Cover the back of a 600 x 800 mm plate that runs at 200 °C, so that a test finger 12 mm thick cannot reach its live terminals. From the plate's centre and heated face, with x towards the operator: four M8 supports end 60 mm up at (±282, ±382) and move outward 2 mm when hot. The plate's rim is 18 mm high. Its live terminals, at (-234, 168) and in a row at y = 382, reach up to 40 mm. A 344 x 500 mm carrier in the middle has screws standing up to 78 mm high. The arm and its guides, 140 mm wide, leave over the rear edge. An M20 conduit fitting enters at (-210, 125), and an earth stud goes at (-255, 100). Quantity: 400 a year.

A cover this wide and lightly loaded is a job for folded sheet: 1.5 mm DC01, laser-cut, bent and powder-coated. The flat top is 604 x 804 mm. Skirts flare out from it at 73°, with 35 mm of flat between their bends, and an 8 mm lip is turned in along their lower edges. This makes the guard 42 mm deep in all. The lip ends about 5 mm from the plate's rim, which shuts out a 12 mm finger and still leaves about 3 mm when the plate has grown.

The corner holes are radial slots, 9 mm wide and 4 mm longer than wide, so the supports can move outward without buckling the sheet. A 350 x 506 mm window clears the carrier by 3 mm a side and lets its tall screws through. From there a 146 mm notch runs out over the rear edge for the arm. Nine slots in each of the other three skirts let heat out; at 4 mm wide they stop the finger too.

CAD program (FreeCAD, mm):

```python
"""Guard. z = 0 is the underside of its flat top, 60 mm above the plate's heated face."""

import math

import FreeCAD as App
import Part
from FreeCAD import Vector

SIDES = (-1, 1)
X, Z = Vector(1, 0, 0), Vector(0, 0, 1)


def corners(x, y):
    return [(i * x, j * y) for i in SIDES for j in SIDES]


LEVER_T = 6
GAP = 1.5
FRAME_Y = 86
PLATE_T = 8
INNER_Y = FRAME_Y - PLATE_T
LEVER_Y = INNER_Y - GAP - LEVER_T / 2
LINK_Y = LEVER_Y - GAP - LEVER_T
ARM_Y = LINK_Y - LEVER_T / 2 - GAP
FIT = 0.3
GUARD_BOND = (-255, 100)
CORNER_BOSSES = corners(282, 382)
GROWTH = 4
SPREADER = (344, 500)
GUIDE_T = 8
GUIDE_PLAY = 0.5
GUARD = (604, 804)
GUARD_T = 1.5
GUARD_R = 3
SKIRT_ANGLE = 73
SKIRT_L = 35
GUARD_GAP = 3
SKIRT_LIP = 8  # turned in all round to 5 from the platen, it keeps fingers from the live terminals
LOUVRES, LOUVRE_PITCH, LOUVRE, LOUVRE_AT, HEAD_CONDUIT = 9, 36, (18, 4), 19.5, (-210, 125)


def fold(edge, width, angle, t, r):
    """Bends the sheet down at the edge, and returns the bend and the leg's place."""
    w = width / 2
    section = Part.makePolygon(
        [Vector(-w, 0, 0), Vector(-w, 0, t), Vector(w, 0, t), Vector(w, 0, 0), Vector(-w, 0, 0)]
    )
    centre = Vector(0, 0, -r)
    bend = Part.Face(section).revolve(centre, -X, angle)
    bend.Placement = edge
    return bend, edge * App.Placement(Vector(), App.Rotation(X, -angle), centre)


def leg(place, points, t):
    outline = Part.makePolygon([Vector(x, y, 0) for x, y in points + points[:1]])
    sheet = Part.Face(outline).extrude(Vector(0, 0, t))
    sheet.Placement = place
    return sheet


def slot(place, length, width, t):
    a, r = (length - width) / 2, width / 2
    outline = [
        Part.LineSegment(Vector(-a, -r, 0), Vector(a, -r, 0)),
        Part.Arc(Vector(a, -r, 0), Vector(a + r, 0, 0), Vector(a, r, 0)),
        Part.LineSegment(Vector(a, r, 0), Vector(-a, r, 0)),
        Part.Arc(Vector(-a, r, 0), Vector(-a - r, 0, 0), Vector(-a, -r, 0)),
    ]
    cutter = Part.Face(Part.Wire([c.toShape() for c in outline])).extrude(Vector(0, 0, t))
    cutter.Placement = place
    return cutter


flare, lap = SKIRT_L * math.cos(math.radians(SKIRT_ANGLE)), GUARD_R - 0.5
notch = ARM_Y + GUIDE_PLAY + GUIDE_T + GUARD_GAP

guard = Part.makeBox(*GUARD, GUARD_T, Vector(-GUARD[0] / 2, -GUARD[1] / 2, 0))
# Slots that point at the middle of the platen.
for x, y in CORNER_BOSSES:
    place = App.Placement(Vector(x, y, 0), App.Rotation(Z, math.degrees(math.atan2(y, x))))
    guard = guard.cut(slot(place, GROWTH + 9, 9, GUARD_T))
for d, point in ((20.3, HEAD_CONDUIT), (4, GUARD_BOND)):
    guard = guard.cut(Part.makeCylinder(d / 2, GUARD_T, Vector(*point, 0)))

for heading in (0, 90, 180, 270):
    reach, width = GUARD[::-1] if heading % 180 else GUARD
    turn = App.Rotation(Z, heading - 90)
    edge = App.Placement(turn.multVec(Vector(0, reach / 2, 0)), turn)
    bend, place = fold(edge, width, SKIRT_ANGLE, GUARD_T, GUARD_R)
    half = width / 2 + lap
    skirt = leg(
        place,
        [(-half, 0), (half, 0), (half + flare, SKIRT_L), (-half - flare, SKIRT_L)],
        GUARD_T,
    )
    if heading != 180:
        for i in range(LOUVRES):
            x = (i - (LOUVRES - 1) / 2) * LOUVRE_PITCH
            at = App.Placement(Vector(x, LOUVRE_AT, 0), App.Rotation(Z, 90))
            skirt = skirt.cut(slot(place * at, *LOUVRE, GUARD_T))
    guard = guard.fuse(bend).fuse(skirt)

    # the lip, mitred
    half = width / 2 + flare - FIT
    end = place * App.Placement(Vector(0, SKIRT_L, 0), App.Rotation())
    bend, place = fold(end, 2 * half, 180 - SKIRT_ANGLE, GUARD_T, GUARD_R)
    lip = leg(
        place,
        [(-half, 0), (half, 0), (half - SKIRT_LIP, SKIRT_LIP), (SKIRT_LIP - half, SKIRT_LIP)],
        GUARD_T,
    )
    guard = guard.fuse(bend).fuse(lip).removeSplitter()

# window for the spreader, open to the rear under the arm
depth = 2 * (SKIRT_L + 10)
length, width = SPREADER[0] + 2 * GUARD_GAP, SPREADER[1] + 2 * GUARD_GAP
window = Part.makeBox(length, width, depth, Vector(-length / 2, -width / 2, -depth / 2))
upright = [e for e in window.Edges if abs(e.tangentAt(e.FirstParameter).z) > 0.9]
window = window.makeFillet(8, upright)
window = window.fuse(
    Part.makeBox(GUARD[0], 2 * notch, depth, Vector(-GUARD[0], -notch, -depth / 2))
)

result = guard.cut(window).removeSplitter()
Part.show(result)
```
